A hollow robot joint turns its output at 5 rpm while the rotor round the same axis spins at 800 rpm. A part is needed that carries the output's angle through the rotor to an encoder, and shields the cables inside. We need 25 a year.

Positions are along the axis from the output flange's inner face, positive toward the encoder:
- Flange: bore 14 mm, from -41 to 0. The part is bonded here.
- Grease seal on the rotor: for a 15 mm surface, from 12 to 17.
- Rotor's bore: 16 mm, with a plain bush of 15.06 mm from 104 to 112.
- Encoder ring: bore 14 mm. Its face must sit at 115.6, because it runs 0.4 mm from the read head.
- A circuit board begins at 122.6 and has a 20 mm hole.
- Inside: a 12 mm sleeve that takes cables of 4.4, 4.4 and 4 mm.
- Load: only the drag of seal and bush.

Seal and bush want a smooth, hard-wearing 15 mm surface, and the sleeve wants a 12 mm bore. Bright precision tube of 15 × 12 mm in stainless 304 comes close to both from stock. Only the ends need turning, and the running surface is polished. But stock tube may be some 0.1 mm over or under size, and the bush leaves only 0.06 mm. So tube that measures over 15.00 mm is ground down to that before it is polished.

304 is soft for a seal's track: some 200 HV, where 45 HRC (about 450 HV) is usual. At 800 rpm the lip rubs at only 0.63 m/s, and in grease, so it will wear a groove slowly. Look for one whenever the joint is open, and change a grooved tube.

Each end is turned to 13.96 mm, which leaves 0.04 mm in the 14 mm bores for retaining compound and a wall of 0.98 mm. That is enough, since only drag loads it.

The two steps do the locating. One stops against the flange at 0, the other carries the encoder ring at 115.6. On this part, then, the read head's 0.4 mm gap depends on one turned length.

The tube is 161 mm long and ends at 120, short of the board. It has 0.5 mm of air a side in the rotor's bore, and the bush keeps its far end from touching. Small chamfers at both ends ease the cable sleeve over the edges. They are too small for the seal. Its lip is narrower than 15 mm until it is stretched, and meets the step at 115.6, where the 0.2 mm chamfer leaves 0.32 mm square. So before the rotor goes on, slip a plastic nose, 15 mm across with a tapered tip, over that end, and take it off afterwards.

The model, in CadQuery:

```python
"""Cable tube. Turns with the output: it brings its angle back to the encoder, and keeps the cables off the rotor.
Its shoulders place it in the flange and the encoder's ring on it; a bush in the rotor shaft steadies its far end.
The flange's inner face, from which the brief measures, lies at z = -4."""

import math
import cadquery as cq

PILOT_PLAY = 0.04
FLEX_FLOOR = (-11, -6)
HUB_END = -45
BELL_Z = (80, 89)
TUBE_OD = 15
TUBE_ID = 12
TUBE_SEAT = 14
TUBE_END = 116
BOARD_T = 1.6
POSTS = (20, 8)
READER_Z = BELL_Z[1] + POSTS[0]
READ_HEAD = 0.6
ENCODER_GAP = 0.4


def corners(points):
    """A turned outline of (diameter, z) or (diameter, z, chamfer), with its chamfers worked out."""
    out = []
    for k, (d, z, *size) in enumerate(points):
        if not size:
            out.append((d, z))
            continue
        for d2, z2, *_ in (points[k - 1], points[(k + 1) % len(points)]):
            part = size[0] / math.hypot((d2 - d) / 2, z2 - z)
            out.append((d + (d2 - d) * part, z + (z2 - z) * part))
    return out


def half_section(points):
    return cq.Workplane("XZ").polyline([(d / 2, z) for d, z in corners(points)]).close()


HUB_TOP = FLEX_FLOOR[1] + 2
OUTPUT_RING_Z = READER_Z + BOARD_T + READ_HEAD + ENCODER_GAP
CABLE_TUBE = [(TUBE_ID, HUB_END, 0.2), (TUBE_SEAT - PILOT_PLAY, HUB_END, 0.3), (TUBE_SEAT - PILOT_PLAY, HUB_TOP), (TUBE_OD, HUB_TOP), (TUBE_OD, OUTPUT_RING_Z, 0.2),
              (TUBE_SEAT - PILOT_PLAY, OUTPUT_RING_Z), (TUBE_SEAT - PILOT_PLAY, TUBE_END, 0.3), (TUBE_ID, TUBE_END, 0.2)]

result = half_section(CABLE_TUBE).revolve(360, (0, 0, 0), (0, 1, 0))
```
